- A solar panel's lead ends in a 4 mm pin inside a socket. This body carries the contact tube that takes the pin, at the end of a microinverter's lead.
- Datum: the socket's front face.
- Socket: 18.8 mm across, bore 8.1 x 23 mm, mouth 9.7 x 5 mm. Two opposite windows, 4.6 mm wide, lie 5.9 to 8.2 mm from the axis; behind them is a catch edge, 6 mm in.
- An O-ring, 7.5 x 1.3 mm, seals in the mouth.
- Contact tube: 5.2 mm across, reaching 21.2 mm into the socket. Its collar, 7.2 x 2.5 mm, begins 4 mm outside the datum. Right behind the collar a toothed spring ring, 9.2 mm across and 0.25 mm thick, bites the body's bore and holds the contact in.
- Cable end: a 10.6 mm rubber seal, 24.5 to 29 mm outside, and a nut, M14 x 1.5, 11 mm deep.
- Must bear 80 N on the lead, 60 V, -40 to 65 °C and IP67, and part only with a tool.
- Yearly need: 600,000.

The latch has to flex and the barrel has to insulate, outdoors, so both are one injection moulding in flame-retardant polycarbonate.

The barrel is 8.0 x 22.5 mm and ends 0.5 mm before the bore's floor, so the shoulder stops the plug. A lip 1.2 mm thick covers the live tube's end and leaves a 4.15 mm hole for the pin, too small for a finger. The 9.2 mm step carries the O-ring in a 7.5 mm groove; the mouth leaves 1.1 mm for the 1.3 mm cord, a squeeze of 15%.

Two arms, 1.6 mm thick and free for 10.3 mm up to the barb, bend in 0.5 mm to pass the windows: 1.5 x 1.6 x 0.5 / 10.3² = 1.1% strain, which polycarbonate bears for a moment. Their roots are thicker, and their tips narrow to 2 mm to find the windows. Latched barbs lie 0.7 mm inside the socket's outline; release by hand is to be tested.

The part in build123d (millimetres):

```python
"""PV plug. PV female: a barrel with an O-ring, between two barbed arms.

z points into the socket, with z = 0 at the nut's seam; the brief's datum, the socket's front face, is at z = 18.
"""

from build123d import *

PV_D = 18.8
PV_FLATS = 16.5
PV_THREAD = 14
PV_SPIGOT = 11
PV_SEAL = 10.2
PLUG_BODY, PLUG_SHOULDER, BARREL_D, BARREL_L, STEP_D, STEP_L = 14, 18, 8, 22.5, 9.2, 4.5  # PV female
SLEEVE_D = 12
PIN_D = 4
ARM_Y = 6.5
ARM_T = 1.6
ARM_W = 4
ARM_TIP = 2
ARM_L = 11.5
BARB = 0.6
CATCH = 6
CONTACT_D = 5.4
COLLAR_D = 7.2
COLLAR_L = 2.5
TUBE_SEAT = 14
CLIP_BORE = 8.9
PV_RING = (7.5, 1.3)
RING_Z = PLUG_SHOULDER + STEP_L / 2
PV_SEAL_SEAT = 6.5
UP, DOWN = (Align.CENTER, Align.CENTER, Align.MIN), (Align.CENTER, Align.CENTER, Align.MAX)


def turned(profile):
    """A solid of revolution about z, from (diameter, z) corners."""
    with BuildPart() as part:
        with BuildSketch(Plane.XZ):
            Polygon(*[(d / 2, z) for d, z in profile], align=None)
        revolve(axis=Axis.Z)
    return part.part


def pv_body(length, seat):
    """The grip, the threaded spigot, and the bore up to the contact's seat."""
    with BuildPart() as part:
        add(turned([(0, 0), (PV_D, 0), (PV_D, length - 0.4), (SLEEVE_D - 1, length), (0, length)]))
        Box(PV_FLATS, PV_D, length, align=UP, mode=Mode.INTERSECT)
        Cylinder(PV_THREAD / 2, PV_SPIGOT, align=DOWN)
        add(turned([(0, -PV_SPIGOT), (PV_SEAL + 0.2, -PV_SPIGOT), (PV_SEAL, -PV_SEAL_SEAT), (CLIP_BORE + 0.3, -PV_SEAL_SEAT), (CLIP_BORE, seat - COLLAR_L),
                    (COLLAR_D - 0.06, seat - COLLAR_L + 0.5), (COLLAR_D - 0.06, seat), (0, seat)]), mode=Mode.SUBTRACT)
    return part.part


step, tip = PLUG_SHOULDER + STEP_L, PLUG_SHOULDER + BARREL_L
with BuildPart() as part:
    add(pv_body(PLUG_BODY, TUBE_SEAT))
    add(turned([(CONTACT_D + 0.3, TUBE_SEAT), (SLEEVE_D - 1, TUBE_SEAT), (SLEEVE_D - 1, PLUG_SHOULDER), (STEP_D, PLUG_SHOULDER), (STEP_D, RING_Z - 0.85), (PV_RING[0], RING_Z - 0.85),
                (PV_RING[0], RING_Z + 0.85), (STEP_D, RING_Z + 0.85), (STEP_D, step), (BARREL_D, step), (BARREL_D, tip - 0.4), (BARREL_D - 0.8, tip),
                (PIN_D + 0.9, tip), (PIN_D + 0.15, tip - 1.2), (CONTACT_D - 0.1, tip - 1.2)]))
    with BuildSketch(Plane.YZ):
        catch, end, outer = PLUG_SHOULDER + CATCH + 0.3, PLUG_SHOULDER + ARM_L, ARM_Y + ARM_T
        Polygon((ARM_Y, PLUG_BODY - 1), (outer + 1, PLUG_BODY - 1), (outer, PLUG_SHOULDER), (outer, catch), (outer + BARB, catch), (outer + BARB, catch + 1), (outer - 0.3, end),
                (ARM_Y + 0.4, end), (ARM_Y + 0.25, catch), (ARM_Y, PLUG_SHOULDER), align=None)
        mirror(about=Plane.YZ)
    extrude(amount=ARM_W / 2, both=True)
    chamfer(part.edges().filter_by(Axis.Y).filter_by_position(Axis.Z, end, end), (ARM_W - ARM_TIP) / 2)  # the tips find the windows

result = part.part
```
